The upturned end of a model glider's right wing: a styling feature, and what the glider leans on when it lies on the grass.

- It joins the wing at a flat end 972 mm from the centreline. The profile there has a chord of 111 mm and is deepest at 31% of the chord, 7.2 mm above and 5.4 mm below the chord plane.
- The wing's skins are 0.48 mm thick with 0.19 mm of glue inside them. The foam stops 10 mm short of the end, so the tip can reach in that far.
- The outside must run on from the wing without a step.
- The tip should rise 30 to 50 mm above the chord plane, within 32 mm of the wing's end, and look swept back.
- It must match the black wing, and bears part of a 1.4 kg glider's weight at rest.
- As light as practical, since it is far from the centre.
- 150 right-hand tips are needed yearly.

The shape curves both ways and folds upward, and it should be hollow. A formed sheet would need a split and a seam in plain view. I print it in PA12 from powder and paint it, with a wall of 0.9 mm. It is solid over the first 9 mm and the last 6 mm of the chord, as the profile at the joint becomes too thin for two such walls toward the tail. The solid back weighs about 3 g. Nylon also bends rather than cracks when the tip is knocked.

The tip reaches 28 mm beyond the wing and rises about 40 mm. Each section moves back as it rises, by up to 12 mm at the tail, which gives the swept look.

The last section lies at 99.9% of the chord, so at the joint the tail ends about 0.1 mm from the wing's trailing edge, and thins out to 0.3 mm as the wing does. Ending at 98.5% would save about 0.7 g, but the tail would stop 1.7 mm short and leave a notch. The powder may round off the last few tenths of a millimetre of so fine an edge.

To join it, a hollow spigot reaches 7 mm into the wing. It follows the profile inside the skins and their glue, with a wall of 1 mm. I leave it out for the first 6 mm and last 18 mm of the chord, where the profile becomes too thin for a hollow section. The spigot's opening leads straight into the tip's cavity, so the loose powder comes out there and the visible surface needs no hole.

The model, in FreeCAD:

```python
"""Right tip, in the wing's frame: x = 0 at the leading edge of the wing's root, y = 0 on the glider's centreline, z = 0 on the chord plane.

x points forward and z up. The tip is drawn for the left wing, at +y, and mirrored to -y."""

import math

import FreeCAD as App
import Part
from FreeCAD import Vector

SPAN, ROOT_Y, TIP_Y = 2000, 60, 972
ROOT_CHORD, FRONT_SWEEP, BACK_SWEEP = 260, 0.29, 0.127  # sweeps in mm for each mm of span
ROOT_DEPTH, TIP_DEPTH = (16, 12), (7.2, 5.4)  # above and below the chord plane
WING_TAPER = 0.7
FLARE_FRONT, FLARE_BACK, FLARE_RUN = 3, 12, 35  # the edges curve out toward the fuselage
WINGLET_RISE, WINGLET_RAKE, WINGLET_WASHOUT = 40, 0.3, 4
WING_WALL = 0.48
PRINT_WALL = 0.85
EDGE_FLAT = 0.2
BOND = 0.19
WING_INSIDE = WING_WALL + BOND
TIP_SPIGOT = 7


def curve(points):
    """A spline with one step of its parameter from point to point, so that sections match in a loft."""
    spline = Part.BSplineCurve()
    spline.interpolate(Points=[Vector(*p) for p in points], Parameters=[float(k) for k in range(len(points))])
    return spline.toShape()


def ring(*runs):
    """A closed wire: a spline through each run of points, and straight lines from run to run."""
    edges = []
    for run, after in zip(runs, runs[1:] + runs[:1]):
        edges.append(curve(run))
        edges.append(Part.makeLine(Vector(*run[-1]), Vector(*after[0])))
    return Part.Wire(edges)


def depth(s, taper):
    """Depth of an aerofoil at the share s of its chord; 1 at its crest."""
    crest = (2 + 3 * taper - math.sqrt((2 + 3 * taper) ** 2 - 16 * taper)) / (8 * taper)
    shape = lambda v: math.sqrt(max(v * (1 - v), 0)) * (1 - taper * v)
    return shape(s) / shape(crest)


def foil_point(front, back, high, angle, wall):
    """A point (x, height) of one side of an aerofoil, that far inside it: angle 0 is the nose, pi the tail."""
    at = lambda a: (front + (back - front) * (1 - math.cos(a)) / 2, math.copysign(high, math.sin(a)) * depth((1 - math.cos(a)) / 2, WING_TAPER))
    (x, h), (x0, h0), (x1, h1) = at(angle), at(angle - 1e-4), at(angle + 1e-4)
    run = math.hypot(x1 - x0, h1 - h0)
    return x - wall * (h1 - h0) / run, h + wall * (x1 - x0) / run


def foil(front, back, high, wall, floor, count=16):
    """One side of an aerofoil from nose to tail. It ends where it comes down to floor."""
    def end(outer):
        inner = 1.2
        for _ in range(30):
            middle = (inner + outer) / 2
            inner, outer = (middle, outer) if foil_point(front, back, high, middle, wall)[1] > floor else (inner, middle)
        return inner

    a, b = end(0), end(math.pi)
    points = [foil_point(front, back, high, a + (b - a) * k / count, wall) for k in range(count + 1)]
    return [(x, floor if h < floor + 1e-3 else h) for x, h in points]


def wing_row(y):
    """Leading edge, trailing edge and the depths above and below the chord plane at y."""
    out, flare = y - ROOT_Y, math.exp((ROOT_Y - y) / FLARE_RUN)
    return (-FRONT_SWEEP * out + FLARE_FRONT * flare, -ROOT_CHORD - BACK_SWEEP * out - FLARE_BACK * flare,
            *(a + (b - a) * out / (TIP_Y - ROOT_Y) for a, b in zip(ROOT_DEPTH, TIP_DEPTH)))


def wing_section(y, wall):
    """A whole aerofoil with a small flat at each edge."""
    front, back, above, below = wing_row(y)
    top, bottom = (foil(front, back, high, wall, EDGE_FLAT / 2) for high in (above, below))
    return ring([(x, y, h) for x, h in top], [(x, y, -h) for x, h in bottom[::-1]])


def wing(start, end, wall):
    """A stretch of the left wing outside its flare, that far inside the skin."""
    return Part.makeLoft([wing_section(y, wall) for y in (start, end)], True, True)


def tip_body(wall=0.0):
    """The upturned tip: sections from its nose to its blunt, raked back, in the wing's frame."""
    front, back, above, below = wing_row(TIP_Y)
    wide, wires = SPAN / 2 - TIP_Y, []
    for s in (0.003, 0.015, 0.04, 0.08, 0.14, 0.22, 0.32, 0.44, 0.56, 0.68, 0.79, 0.88, 0.945, 0.985, 0.999):  # the last meets the wing's trailing edge
        if wall and not 0.05 < s < 0.98:
            continue
        up, down = above * depth(s, WING_TAPER), -below * depth(s, WING_TAPER)
        top = max(WINGLET_RISE * math.sin(math.pi / 2 * s) ** 0.75, 1.6 * up)
        rise, out, lift = top - up, wide * (0.86 + 0.14 * min(8 * s, 1) ** 0.5), WINGLET_WASHOUT * (2 * s - 1)
        points = [(0, up), (0.22 * out, up + 0.02 * rise), (0.45 * out, up + 0.18 * rise), (0.6 * out, up + 0.55 * rise), (0.73 * out, up + 0.93 * rise),
                  (0.85 * out, down + 0.98 * (top - down)), (0.96 * out, down + 0.75 * (top - down)), (out, down + 0.45 * (top - down)),
                  (0.97 * out, down + 0.15 * (top - down)), (0.8 * out, down + 0.02 * (top - down)), (0.4 * out, down), (0, down)]
        points = [(u, v + lift * (u / out) ** 2 * (1 - s * (v - down) / (top - down))) for u, v in points]
        if wall:
            ways = [(Vector(*b, 0) - Vector(*a, 0)).normalize() for a, b in zip(points[:1] + points, points[1:] + points[-1:])]
            points = [(max(u + wall * w.y, wall), v - wall * w.x) for (u, v), w in zip(points, ways)]
        wires.append(ring([(front + (back - front) * s - WINGLET_RAKE * s * s * v, TIP_Y + u, v) for u, v in points]))
    return Part.makeLoft(wires, True, False, False, 8)


def block(x, y, z):
    """A box between pairs of x, y and z."""
    return Part.makeBox(*(abs(b - a) for a, b in (x, y, z)), Vector(min(x), min(y), min(z)))


ALL = (-1200, 1200)


def make_left_tip():
    tip = tip_body().cut(tip_body(PRINT_WALL + 0.05))
    front, back = wing_row(TIP_Y)[:2]
    reach = (front - 6, back + 18)
    spigot = wing(TIP_Y - TIP_SPIGOT, TIP_Y, WING_INSIDE).common(block(reach, ALL, ALL))
    opening = wing(TIP_Y - TIP_SPIGOT - 1, TIP_Y + 2, WING_INSIDE + 1).common(block((reach[0] - 4, reach[1] + 4), ALL, ALL))
    return tip.fuse(spigot).cut(opening)


left = make_left_tip()

result = left.mirror(Vector(0, 0, 0), Vector(0, 1, 0))
Part.show(result)
```
